Each end of an 18650 cell in a toy robot needs a sprung electrical contact that takes every common make of cell. Measure from the contact's back face and from its foot.

- The cell's axis is 9.2 mm above the foot. Its end stands 5.0 mm in front of the back face with a 65 mm cell and 3.0 mm with a 69 mm one.
- Press with at least 3 N on the short cell and no more than about 10 N on the long one. Carry 4.8 A.
- The plastic holder has a vertical groove, 8.3 wide and 0.3 deep, open at the top, behind guides 7.2 apart. Its end wall has a window 2 wide, from 1.85 to 7.35 above the foot. The contact must not lift out.
- The circuit board's top is 1.4 below the foot. It is 1.6 thick, with a plated slot of 1.9 x 0.7 for soldering, parallel to the back face and centred 0.125 in front of it.
- Indoor air, frequent cell changes.
- Quantity: 60,000 a year.

A 4 mm spread in cell length, shared by two ends, asks for a soft spring in little depth. I fold a 9.2 mm leaf down from the top of a 16.4 mm back, all from one 0.25 mm strip. Its rounded nose stands 6.5 mm out when free, so it gives way by 1.5 mm for a short cell and 3.5 mm for a long one.

At 10 N and a lever of about 10 mm, the fold carries 100 N mm on 6.8 x 0.25²/6 = 0.071 mm³, or 1,400 MPa. That calls for hardened spring steel and is near its limit, so it needs a test. With the longest cell the leaf's tip comes to rest on the back, which shares the load.

Stamping suits the flat blank and its bends; nickel plating protects the contact face. Wings, 8.2 mm across, slide down the groove. A tongue set out by 5° snaps under the window's top edge. The 1.5 mm tail passes the board by 1.5 mm for solder.

CAD program (FreeCAD, mm):

```python
"""Cell contact. Its back lies on x = 0 and the leaf stands toward -x, as it is before a cell goes in."""

import math

import FreeCAD as App
import Part
from FreeCAD import Vector

CONTACT_W = 6.8
CONTACT_T = 0.25
CONTACT_BACK = 16.4
CONTACT_LEAF = 9.2
CONTACT_TIP = 1.9
CONTACT_FOLD, CONTACT_FOLD_R, CONTACT_NOSE, CONTACT_NOSE_R = 155, 1, 55, 2  # one plain fold, set high for a long leaf
CONTACT_TAIL_W, CONTACT_TAIL_L, CONTACT_CORNER_R = 1.5, 4.5, 0.4
WING_W = 0.7
WING_H = 9
BARB_W, BARB_ROOT, BARB_L, BARB_RISE, BARB_SLOT = 1.4, 2.2, 5, 5, 0.4  # a tongue, set out by 5 degrees, snaps into the end wall's window


def mirrored(half):
    """A whole outline from its left half."""
    return half + [(-x, y, r) for x, y, r in reversed(half)]


def rounded(corners):
    """A face through corners (x, y, radius)."""
    points = [Vector(0, x, y) for x, y, _ in corners]
    bends = []
    for i, (_, _, r) in enumerate(corners):
        corner = points[i]
        if not r:
            bends.append((corner, None, corner))
            continue
        before = (points[i - 1] - corner).normalize()
        after = (points[(i + 1) % len(points)] - corner).normalize()
        half = before.getAngle(after) / 2
        setback = r / math.tan(half)
        middle = corner + (before + after).normalize() * (r / math.sin(half) - r)
        bends.append((corner + before * setback, middle, corner + after * setback))
    edges = []
    for i, (start, middle, end) in enumerate(bends):
        edges.append(Part.LineSegment(bends[i - 1][2], start).toShape())
        if middle is not None:
            edges.append(Part.Arc(start, middle, end).toShape())
    return Part.Face(Part.Wire(edges))


def polar(length, angle):
    """A vector in the XZ plane, its angle taken from +x toward +z."""
    return Vector(length * math.cos(math.radians(angle)), 0, length * math.sin(math.radians(angle)))


CONTACT_BACK_OUTLINE = [  # half width, height, corner radius: the solder tail, the shoulder that stands on the holder's floor, and the wing
    (CONTACT_TAIL_W / 2, -CONTACT_TAIL_L, CONTACT_CORNER_R), (CONTACT_TAIL_W / 2, 0, CONTACT_T / 2), (CONTACT_W / 2 + WING_W, 0, CONTACT_CORNER_R),
    (CONTACT_W / 2 + WING_W, WING_H, CONTACT_CORNER_R), (CONTACT_W / 2, WING_H + WING_W, CONTACT_CORNER_R),
]
BARB_OUTLINE = mirrored([  # the slot round the tongue, and the tongue's own window above its root
    (BARB_W / 2 + BARB_SLOT, BARB_ROOT + BARB_L + BARB_SLOT, BARB_SLOT), (BARB_W / 2 + BARB_SLOT, BARB_ROOT - BARB_SLOT, CONTACT_T / 2),
    (BARB_W / 2, BARB_ROOT - BARB_SLOT, CONTACT_T / 2), (BARB_W / 2, BARB_ROOT, 0),
])

thickness = Vector(-CONTACT_T, 0, 0)
back = rounded(mirrored([*CONTACT_BACK_OUTLINE, (CONTACT_W / 2, CONTACT_BACK, 0)])).extrude(thickness)
back = back.cut(rounded(BARB_OUTLINE).extrude(thickness))

barb = Part.makeBox(CONTACT_T, BARB_W, BARB_L, Vector(-CONTACT_T, -BARB_W / 2, -CONTACT_T / 5))
barb.Placement = App.Placement(Vector(0, 0, BARB_ROOT), App.Rotation(Vector(0, 1, 0), BARB_RISE))

# the strip goes on from the top of the back: fold, leaf, nose, tip
axis = Vector(0, -1, 0)
section = Part.makePlane(CONTACT_T, CONTACT_W, Vector(-CONTACT_T, -CONTACT_W / 2, CONTACT_BACK))
fold_centre = Vector(-CONTACT_T - CONTACT_FOLD_R, 0, CONTACT_BACK)
fold = section.revolve(fold_centre, axis, CONTACT_FOLD)
section = section.rotated(fold_centre, axis, CONTACT_FOLD)

leaf_run = polar(CONTACT_LEAF, 90 + CONTACT_FOLD)
leaf = section.extrude(leaf_run)
section = section.translated(leaf_run)

nose_centre = fold_centre + leaf_run + polar(CONTACT_FOLD_R - CONTACT_NOSE_R, CONTACT_FOLD)
nose = section.revolve(nose_centre, axis, CONTACT_NOSE)
section = section.rotated(nose_centre, axis, CONTACT_NOSE)

tip = section.extrude(polar(CONTACT_TIP, 90 + CONTACT_FOLD + CONTACT_NOSE))

result = back.multiFuse([barb, fold, leaf, nose, tip]).removeSplitter()
Part.show(result)
```
